We need 40,000 a year of the piece that brings current out of a toy's AAA holder to a wire. It is clamped flat on the inside of a plastic end wall by a rivet with a 3.0 mm shank and a head up to 6.3 mm across, which allows 0.3 mm for its thickness. From the rivet's axis, the holder's floor lies between 5.15 and 6.55 mm down, with a slot against the wall, 2.8 mm wide and centred 1.0 mm to one side. Below the floor a 1.3 mm insulated lead is soldered on and covered by a sleeve 3.4 mm long; the current is 0.7 A, and children may tug the lead.

The lead is soldered below the floor, so the tag is one flat blank with a tail that passes through the slot and needs no bend. I use 0.3 mm brass, which solders well, with nickel plating for the contact face.

A 7.2 mm eye with a 3.2 mm hole backs the whole rivet head. The tail is 2.2 mm wide, leaving 0.3 mm on each side in the slot, and is set 1.0 mm off the axis to meet it. The slot's sides also stop the tag turning on its rivet when the lead is tugged.

The tail ends 9.2 mm below the axis, so 2.65 mm shows under the floor and the 3.4 mm sleeve covers it all. A 1.0 mm hole near the tip lets the wire hook through before soldering. The metal beside the hole is still 1.2 x 0.3 mm, or 0.36 mm², which makes 0.7 A about 2 A/mm².

CAD program (CadQuery, mm):

```python
"""Solder tag."""

import cadquery as cq

STRIP_T = 0.3
STRIP_EYE = 7.2
TAIL_W = 2.2
TAIL_OFFSET = 1.0
TAIL_L = 9.2
TAIL_HOLE = 1.0
RIVET_HOLE = 3.2

# The end contact, whose tail passes the holder's floor and takes a lead
tail = (
    cq.Workplane("XY")
    .center(-TAIL_OFFSET, (TAIL_W / 2 - TAIL_L) / 2)
    .slot2D(TAIL_L + TAIL_W / 2, TAIL_W, 90)
    .extrude(STRIP_T)
)
tag = (
    cq.Workplane("XY")
    .circle(STRIP_EYE / 2)
    .extrude(STRIP_T)
    .union(tail)
    .edges("|Z")
    .edges(cq.selectors.BoxSelector(
        (-STRIP_EYE / 2, -STRIP_EYE / 2 - 0.01, -1), (STRIP_EYE / 2, -1, 1)
    ))
    .fillet(0.5)
    .pushPoints([(0, 0)])
    .circle(RIVET_HOLE / 2)
    .cutBlind(STRIP_T)
    .pushPoints([(-TAIL_OFFSET, TAIL_W / 2 - TAIL_L)])
    .circle(TAIL_HOLE / 2)
    .cutBlind(STRIP_T)
)

result = tag
```
